- Two thyristors, which conduct alternate half-waves of 63 A, feed one transformer tap through this part. It leads from one lead of each to a brass pillar that holds the tap's cable.
- Datum: the pillar's centre on the front of the circuit board, x to the right, y up. The link lies flat between board and pillar.
- The pillar's foot is 9 mm wide and 16 mm high. Two M3 screws come from behind the board at (0, ±5) and clamp the link.
- The leads, 1.2 x 0.6 mm, stand at (-6.8, ±7.15) and are soldered.
- Keep 2.9 mm from metal at line potential: round-ended fingers, 4.8 mm wide, about leads at (-12.2, -1.2) and (-12.2, 13.2); a gate lead at (-1.3, 13.2); and the next switch's link, from x = 7.5 rightward.
- Yearly need: 18,000. The air is fan-driven, from a 40 °C room.

The pillar stands midway between the two leads, so the link is symmetrical: a plate under the pillar with a finger at each end. Both thyristors then have the same short path.

The plate covers the whole 9 x 16 mm foot, so the current passes over a broad face and the M3 screws press metal on metal. It ends flush with the pillar at x = 4.5, 3.0 mm from the next link.

Each finger is 4.8 x 1.5 mm. At 63/√2 = 45 A that is 6.2 A/mm², acceptable over so short a neck. The finger ends are rounded about their 1.7 mm lead holes, which leaves 3.2 mm to the line fingers; with square ends 2.3 mm would remain, too little. Between the fingers the edge stands back at x = -6, 3.8 mm from the line finger that points at it.

Tinned ETP copper conducts well and takes solder. The quantity suits a die that pierces and blanks strip.

The model, in OpenSCAD:

```openscad
// Tap link. Joins the padded thyristor's anode and the bare one's cathode to the pillar.
// The origin is not the brief's datum: the pillar's centre is at (9.5, -2.65) here. z = 0 lies on the board.

$fn = 96;

RIB_W = 14;
LEAD_PITCH = 5.45;
LEAD_RISE = 2.7;
CRANK = 6;
PAD_T = 0.6;
FILM_T = 0.1;
PADDED_ROW = RIB_W / 2 + PAD_T + 2 * FILM_T + LEAD_RISE;
BARE_ROW = -RIB_W / 2 - FILM_T - LEAD_RISE;
TAP_ROWS = [PADDED_ROW - CRANK, BARE_ROW];
COPPER_T = 1.5;
LEAD_HOLE = 1.7;
FINGER_W = 4.8;
LINK_WAIST = 3.5;
PILLAR_AT = [9.5, (TAP_ROWS[0] + TAP_ROWS[1]) / 2];
PILLAR_W = 9;
PILLAR_L = 16;
PILLAR_SCREWS = [-5, 5];
CLEAR_M3 = 3.4;
eps = 0.01;

function unit(v) = v / norm(v);

// The points of an arc of radius r that rounds corner p between its neighbours a and b.
function rounded(a, p, b, r) =
    let (
        u = unit(a - p),
        v = unit(b - p),
        half = acos(u * v) / 2,
        centre = p + unit(u + v) * r / sin(half),
        start = p + u * r / tan(half) - centre,
        from = atan2(start[1], start[0]),
        sweep = sign(cross(p - a, b - p)) * (180 - 2 * half),
        steps = ceil($fn * abs(sweep) / 360)
    )
    [for (i = [0 : steps])
        let (t = from + sweep * i / steps)
        centre + r * [cos(t), sin(t)]];

// A face through corners [x, y, radius].
module outline(corners) {
    n = len(corners);
    xy = [for (c = corners) [c[0], c[1]]];
    polygon([for (i = [0 : n - 1])
        each rounded(xy[(i + n - 1) % n], xy[i], xy[(i + 1) % n], corners[i][2])]);
}

// The corners of a copper finger from the link's waist out round the lead in row, counter-clockwise.
function finger(row) =
    let (
        root = LINK_WAIST,
        tip = (LEAD_PITCH - FINGER_W) / 2,
        half = FINGER_W / 2,
        end_r = FINGER_W / 2 - 0.1
    )
    [[root, row + half, 0.8], [tip, row + half, end_r],
     [tip, row - half, end_r], [root, row - half, 0.8]];

// Corners [x, y, radius] and holes [x, y, diameter].
back = [for (s = [-1, 1])
    [PILLAR_AT[0] + PILLAR_W / 2, PILLAR_AT[1] + s * PILLAR_L / 2, 1]];
tap_link_corners = concat(finger(TAP_ROWS[0]), finger(TAP_ROWS[1]), back);
tap_link_holes = concat(
    [for (v = PILLAR_SCREWS) [PILLAR_AT[0], PILLAR_AT[1] + v, CLEAR_M3]],
    [for (v = TAP_ROWS) [LEAD_PITCH / 2, v, LEAD_HOLE]]
);

module copper_stamping(corners, holes) {
    difference() {
        linear_extrude(COPPER_T) outline(corners);
        for (h = holes)
            translate([h[0], h[1], -eps])
                cylinder(d = h[2], h = COPPER_T + 2 * eps);
    }
}

copper_stamping(tap_link_corners, tap_link_holes);
```
